This panel closes the right side of a tracked mower over its oil cooler, and lets in about 0.17 m³/s of cooling air. With x forward from the machine's origin, z up from the ground and "out" from the machine's centre plane, it screws to six M6 nuts in an upright bracket face that is swept back 30° and passes x 270 at 226 out; the nuts lie at (out, z) 310/520, 310/487, 300/340, 296/298, 246/472 and 258/388, and two more sit in the rear wall's face at x -603, at 284/410 and 284/570. It must clear a tray edge 412 out at z 378 and a track whose top runs at z 294 and whose inner edge lies 326 out, meet a top cover whose lower edge lies 347 out at z 599, take a snap-in finger pull for a 28 mm hole, and stand rain, chaff and branches; 300 are needed a year.

The panel needs stiffness and a lot of open area, but 300 a year don't pay for press dies. I fold it from 1.9 mm DC01 and powder coat it.

The side leans in 9° and passes the tray's edge. It turns over a shoulder of 20 mm inside radius to the cover's edge, which also stiffens the long top. The front follows the bracket's 30° sweep. A 24 mm lip turned inward stiffens the side's lower edge, which stays at z 345 or higher, 51 mm above the track. The front comes closer: its lower edge dips to z 325 over the track, which leaves 31 mm, and the tab for its lowest screw hangs to z 260 beside the track, 7 mm clear of the inner edge.

Air enters by 38 slanting slots, 10 mm wide, in the side and 18 narrower ones in the front. Together they open about 350 cm², so 0.17 m³/s passes at roughly 5 m/s. The eight screw holes are 7.5 mm, which gives M6 screws 0.75 mm of play all round for a folded part's errors.

CAD program (build123d, mm):

```python
"""Right hood."""

import math
from build123d import *

THIN = 1.21
SKIN = 1.9
SHEET = 3.04
WALL = 4.76
PLATE = 6.35
BEND_R = {THIN: 2, SKIN: 3, SHEET: 4, WALL: 6, PLATE: 8}
REAR_X = -600
HOOD_OUT, HOOD_LOW, HOOD_REAR_LOW, HOOD_CREASE, HOOD_TOP, SHOULDER_OUT = 445, 345, 370, 570, 597, 340
HOOD_LEAN, HOOD_SWEEP, SHOULDER_R = 9, 30, 20
HOOD_REAR = REAR_X - SHEET - SKIN
HOOD_FRONT_SCREWS = [(310, 520), (310, 487), (300, 340), (296, 298)]  # out, z
HOOD_EDGE_SCREWS = [(246, 472), (258, 388)]
HOOD_REAR_SCREWS = [(284, 410), (284, 570)]
HOOD_PULL, PULL_HOLE = (-484, 432), 28
SLOT_W, SLOT_PITCH, SLOT_LEAN, LOUVRE_W, LOUVRE_PITCH = 10, 26, 27, 6, 11.5
X = Vector(1, 0, 0)
Y = Vector(0, 1, 0)
CUT = Mode.SUBTRACT


def sin(angle):
    return math.sin(math.radians(angle))


def cos(angle):
    return math.cos(math.radians(angle))


def tan(angle):
    return math.tan(math.radians(angle))


def pierce(points, normal, diameter, depth=7):
    """Holes through a wall, square to it."""
    add([Solid.make_cylinder(diameter / 2, 2 * depth, Plane(Vector(p) - normal * depth, z_dir=normal)) for p in points], mode=CUT)


def fold(thickness, outward, *facets, radius=None, wide=()):
    """Sheet metal behind flat facets, the first of which faces outward. Each facet bends off the first one that shares an edge with it; other shared edges are seams.
    wide: facets that bend on a radius of their own, whose bend ends on the slant."""
    radii = [dict(wide).get(k, radius or BEND_R[thickness]) for k in range(len(facets))]
    facets = [[Vector(p) for p in facet] for facet in facets]
    edges = lambda f: list(zip(f, f[1:] + f[:1]))
    normal = lambda f: sum((a.cross(b) for a, b in edges(f)), Vector()).normalized()
    if normal(facets[0]).dot(outward) < 0:
        facets[0].reverse()
    meetings = []
    for k, facet in enumerate(facets):
        if any(edge in edges(other) for other in facets[:k] for edge in edges(facet)):
            facet.reverse()
        shared = [(j, k, a, b) for j in range(k) for a, b in edges(facets[j]) if (b, a) in edges(facet)]
        meetings += [(*meeting, i == 0) for i, meeting in enumerate(shared)]
    normals, faces, bends = [normal(f) for f in facets], [Face(Wire.make_polygon(f)) for f in facets], []
    for j, k, a, b, bent in meetings:
        along, angle = (b - a).normalized(), normals[j].get_angle(normals[k])
        convex = normals[j].cross(normals[k]).dot(along) > 0
        setback = (radii[k] + thickness * convex) * tan(angle / 2) if bent else thickness * tan(angle / 2) + 0.3
        for i, way in ((j, along), (k, -along)):
            inward = normals[i].cross(way)
            faces[i] = faces[i].split(Plane(a + inward * setback, z_dir=inward)).face()
        if bent:
            bends.append((j, k, a, along, angle, convex, setback))
    solids = [Solid.extrude(face, n * -thickness) for face, n in zip(faces, normals)]
    for j, k, a, along, angle, convex, setback in bends:
        spans = [[(Vector(v) - a).dot(along) for v in faces[i].vertices() if abs((Vector(v) - a).cross(along).length - setback) < 1e-4] for i in (j, k)]
        reach = (min(map(min, spans)), max(map(max, spans))) if k in wide else (max(map(min, spans)), min(map(max, spans)))
        near, far = a + normals[j].cross(along) * setback, a - normals[k].cross(along) * setback
        p, q = (near + along * s for s in reach)
        section = Face(Wire.make_polygon([p, q, q - normals[j] * thickness, p - normals[j] * thickness]))
        bend = Solid.revolve(section, angle, Axis(p - normals[j] * (radii[k] + thickness), along) if convex else Axis(p + normals[j] * radii[k], -along))
        for end, s in ((min, 1), (max, -1)) * (k in wide):
            p, q = (edge + along * (end(span) + s * relief * thickness) for edge, span, relief in zip((near, far), spans, (0.5, 4.5)))
            square = (q - p).cross(normals[j] + normals[k])
            bend = bend.split(Plane(p, z_dir=square * math.copysign(1, s * square.dot(along))))
        solids.append(bend)
    add(solids)


def hood_out(z):
    return HOOD_OUT - (z - HOOD_LOW) * tan(HOOD_LEAN)


def hood_front(out, z, side, proud=0):
    return Vector(272 - (out - 226) * tan(HOOD_SWEEP) + proud / cos(HOOD_SWEEP), side * out, z)


def front_normal(side):
    return Vector(cos(HOOD_SWEEP), side * sin(HOOD_SWEEP), 0)


side = -1

flank = lambda x, z: Vector(x, side * hood_out(z), z)
front = lambda out, z: hood_front(out, z, side)
rear = lambda out, z: Vector(HOOD_REAR + max(out - SHOULDER_OUT, 0), side * out, z)
low_front, top_front = (front(hood_out(z), z) for z in (HOOD_LOW, HOOD_CREASE))
low_rear, top_rear = (rear(hood_out(z), z) for z in (HOOD_REAR_LOW, HOOD_CREASE))
in_front, in_rear, heel = front(SHOULDER_OUT, HOOD_TOP), rear(SHOULDER_OUT, HOOD_TOP), rear(SHOULDER_OUT, HOOD_REAR_LOW)
with BuildPart() as hood:
    fold(SKIN, Y * side,
         [low_front, top_front, top_rear, low_rear],
         [top_front, in_front, in_rear, top_rear],
         [low_front, top_front, in_front, *[front(*p) for p in [(216, HOOD_TOP), (216, 450), (235, 386), (285, 352), (285, 260), (308, 260), (328, 325)]]],
         [low_rear, top_rear, in_rear, heel],
         [heel, in_rear, rear(268, HOOD_TOP), rear(268, HOOD_REAR_LOW)],
         [low_front, low_rear, low_rear + Vector(22, -side * 24, 22 * (low_front - low_rear).Z / (low_front - low_rear).X), low_front - Y * side * 24], radius=5, wide={1: SHOULDER_R})
    flank_plane = Plane(low_front, x_dir=X, z_dir=(0, side * cos(HOOD_LEAN), sin(HOOD_LEAN)))
    front_plane = Plane(low_front, z_dir=front_normal(side))
    vents = [(flank(x + k * SLOT_PITCH, low), flank(x + k * SLOT_PITCH + (top - low) * tan(SLOT_LEAN), top))
             for x, low, top, count in [(-490, 504, 545, 24), (-455, 392, 475, 7), (-65, 376, 470, 7)] for k in range(count)]
    louvres = [(front(hood_out(z) - 22, z), front(335 + (z - 360) * 0.17, z)) for z in (360 + k * LOUVRE_PITCH for k in range(18))]
    for plane, slots, width in ((flank_plane, vents, SLOT_W), (front_plane, louvres, LOUVRE_W)):
        with BuildSketch(plane):
            for a, b in slots:
                SlotCenterPoint(*[tuple(plane.to_local_coords(p))[:2] for p in ((a + b) / 2, b)], width)
        extrude(amount=-SKIN, mode=CUT)
    pierce([flank(*HOOD_PULL)], flank_plane.z_dir, PULL_HOLE)
    pierce([front(*p) for p in HOOD_FRONT_SCREWS + HOOD_EDGE_SCREWS], front_normal(side), 7.5)
    pierce([rear(*p) for p in HOOD_REAR_SCREWS], X, 7.5)

result = hood.part
```
